Moving part of the valve in the floor of a lift-off drinking-water tank; 50,000 a year.

- Datum: top of the floor, valve axis. The floor is 2.5 thick.
- Floor: centre hole 4.9; six ports of 3.2 on a 10 mm circle; round them a raised seat, 14.6 in diameter and 0.6 high.
- Washer: flat soft silicone, 18 outside, 2.8 bore, 1.5 thick. It closes on the seat, pressed in by about 0.17, and must lift with the stem even if it sticks.
- Below: a fixed pin, 3.3 across at its top, pushes the stem's foot up to -12 when the tank is set down. Shut, the foot is 3 lower.
- A spring retainer, 2 thick, of acetal, goes on the foot from below and must stay on for life. Its bore is 4.0 over the lowest 1 mm and 4.4 from 1.2 up.
- Spring: 3.7 N shut, 5 N open, pulling down.

The stem slides in a plain hole under water and has to join an acetal retainer for good, so it is moulded in acetal too. That allows an ultrasonic weld and gives low friction without grease.

A head 18 across and 2 thick backs the washer over its whole face, so the spring's force reaches the seat evenly. Under the head is a groove, 3.0 in diameter and 1.5 high. The washer's 2.8 bore stretches over the shank and snaps into it. The groove's lower flank pushes the washer up if it sticks to the seat.

The shank tapers from 4.6 under the groove to 4.3 near the foot, which gives draft and at least 0.3 of clearance in the 4.9 hole. The foot narrows to 3.9 to enter the retainer; above that it is about 0.15 a side larger than the 4.0 bore, and this melts in the weld.

Length is 18.9. The mould parts under the head, and two slides form the groove.

CAD program (CadQuery, mm):

```python
"""Valve stem. The washer sits in a groove under the head, whose lower flank lifts it off the seat.
z = 0 is the stem's foot, 12 below the top of the tank's floor when the valve is open."""

import cadquery as cq

WALL = 2.5
THIN = 2
TANK_UNDER = 43
TANK_FLOOR = TANK_UNDER + WALL
SEAT_H = 0.6
STEM_D = 4.5
STEM_GROOVE = 3
WASHER_D = 18
WASHER_T = 1.5
STROKE = 3
SQUEEZE = WASHER_T / 9  # how far the spring presses the seat's crest into silicone of 20 Shore A
PIN_Z = 33.5
WASHER_Z = TANK_FLOOR + SEAT_H - SQUEEZE + STROKE


def turned(*points):
    """A profile of (radius, z) turned about z."""
    return cq.Workplane("XZ").polyline(points).close().revolve(360, (0, 0, 0), (0, 1, 0))


low, top, r = WASHER_Z - PIN_Z, WASHER_Z + WASHER_T - PIN_Z, STEM_D / 2

result = turned((0, 0), (r - 0.3, 0), (r - 0.1, 0.5), (r + 0.05, low), (STEM_GROOVE / 2, low), (STEM_GROOVE / 2, top),
                (WASHER_D / 2, top), (WASHER_D / 2, top + THIN), (0, top + THIN))
```
